- Holds the inner rings of two tapered rollers and their spacer against a shoulder, on the fixed stub that carries a robot's elbow plate.
- The stub is 35 across and ends 1 mm short of the last inner ring's face. Its end has a central M10 thread, 20 deep.
- That ring's back face runs from 35 to 45 mm across. Cage and outer ring turn beyond it.
- A cap turns with the plate: 59 mm bore, floor 13 mm beyond the ring's face.
- An M10 screw of class 10.9 pulls with about 27 kN.
- Greased, closed space. 300 a year.

This is a plain disc, so it is turned from C45 bar and left bare in the grease.

At 44 mm across it covers almost all of the ring's back face and stays off the turning cage. Between the ring's bore chamfer and its own edge about 377 mm² touch, so 27 kN presses with some 70 MPa. The stub stops 1 mm short, so the screw's whole pull goes into the rings.

It is 8 mm thick. The countersink for the M10 head takes 5.7 mm of that and leaves 2.3 mm of straight hole. The head lies flush, 5 mm below the turning cap. A cap-head screw would stand 18 mm high in a space of 13.

The model, in CadQuery:

```python
"""Stub washer."""

import cadquery as cq

EDGE = 0.5
CLEARANCE = {3: 3.4, 4: 4.5, 5: 5.5, 6: 6.6, 8: 9, 10: 11, 12: 13.5, 16: 17.5}
SUNK_HEAD = 2.24  # ISO 10642, times the thread
STUB_WASHER = (44, 8)


def washer(washer, size):
    d, thick = washer
    return (
        cq.Workplane("XY")
        .circle(d / 2)
        .extrude(thick)
        .edges("%CIRCLE")
        .chamfer(EDGE)
        .faces(">Z")
        .workplane()
        .cskHole(CLEARANCE[size], round(SUNK_HEAD * size, 1), 90)
        .faces("<Z")
        .edges(cq.selectors.RadiusNthSelector(0))
        .chamfer(EDGE)
    )


result = washer(STUB_WASHER, 10)
```
